- Carries a laser scanner and a charging block behind a removable hatch, so that both come away with it.
- Datum: the middle of the hatch's inner face, at the height of the charging contacts. The hatch is 1.5 mm steel, curved to R500 inside, with a window 104 mm wide and 40 mm high in front of the charging block, centred on the datum.
- Scanner: 0.67 kg, 80 x 80 mm base, looking out over the charging block. Its base lies 25 mm above the datum and its axis 46 mm behind. It has 4.5 mm holes 48 mm to each side.
- Charging block: 0.35 kg, 96 mm wide, 36 mm high, 52 mm deep. Its back lies 58 mm behind the datum and has M4 threads 28 mm to each side.
- Room: a sensor lies 30 mm below the datum, and a battery 105 mm behind it. The hatch laps over an opening in the front panel, through which all that it carries must pass; the opening's lower edge lies 26 mm below the datum.
- The dock pushes on the contacts at each charge.
- 200 a year.

One channel does both jobs: the scanner stands on its upper flange, and the charging block lies inside. Two bends in 3 mm S235 make it, 112 mm wide and 50 mm high outside.

Inside it is 44 mm high, so the 36 mm block has 4 mm above and below, clear of the bend radii. The back takes the dock's push squarely, and has two 4.5 mm holes for the block's screws. The channel ends 25 mm below the datum, 5 mm above the sensor but only 1 mm above the lower edge of the front panel's opening.

The free edges of both flanges are cut to R500, so they meet the curved hatch all along and can be welded without packing. No weld may stand out under the lower flange, or it meets the front panel and the hatch won't close. That flange is stitched inside the channel, from its open ends, with a 2 mm fillet: the window's edge lies 2 mm above it. The scanner sits over the flange with 25 mm of its base standing out behind. It is held by M4 clinch nuts in the flange, so it unscrews from above. The mast is powder-coated with the hatch after welding.

The model, in CadQuery:

```python
"""Scanner mast. A channel welded behind the hatch: the scanner stands on it, the charging contacts lie inside it.

Origin on the floor in the middle of the vehicle, x forward, z up; the brief's datum lies at x = 500, z = 88.
"""

import math

import cadquery as cq

BODY_R = 500
BRACKET_T = 3
SCANNER_X, SCANNER_Z = 454, 113  # front
SCANNER_SIDE = 80
SCANNER_SCREWS = [(0, side * (SCANNER_SIDE / 2 + 8)) for side in (-1, 1)]
MAST_X, MAST_W, MAST_Z = 442, 112, 63
CHARGE_Z = 88
CHARGE_SCREWS = (-28, 28)
CLEAR = {3: 3.4, 4: 4.5, 5: 5.5, 6: 6.6, 8: 9, 10: 11}
CLINCH = {4: (5.4, 7.9), 5: (6.4, 8.7)}  # hole, body

back_x = MAST_X - BRACKET_T
side_x = math.sqrt(BODY_R**2 - (MAST_W / 2) ** 2)  # where the sides meet the round body
height = SCANNER_Z - MAST_Z

# Inside of the channel, open to the front
inside = (
    cq.Workplane("XY", origin=(MAST_X, 0, MAST_Z + BRACKET_T))
    .box(BODY_R, 2 * MAST_W, height - 2 * BRACKET_T, centered=(False, True, False))
    .edges("|Y and <X")
    .fillet(BRACKET_T)
)

mast = (
    cq.Workplane("XY", origin=(0, 0, MAST_Z))
    .moveTo(back_x, -MAST_W / 2)
    .lineTo(side_x, -MAST_W / 2)
    .threePointArc((BODY_R, 0), (side_x, MAST_W / 2))
    .lineTo(back_x, MAST_W / 2)
    .close()
    .extrude(height)
    .edges("|Y and <X")
    .fillet(2 * BRACKET_T)
    .cut(inside)
)

# Scanner screws in the top, charging contact screws in the back
mast = (
    mast.copyWorkplane(cq.Workplane("XY", origin=(SCANNER_X, 0, SCANNER_Z)))
    .pushPoints(SCANNER_SCREWS)
    .hole(CLINCH[4][0], 2 * BRACKET_T)
    .copyWorkplane(cq.Workplane("YZ", origin=(MAST_X, 0, CHARGE_Z)))
    .pushPoints([(y, 0) for y in CHARGE_SCREWS])
    .hole(CLEAR[4], 2 * BRACKET_T)
)

result = mast
```
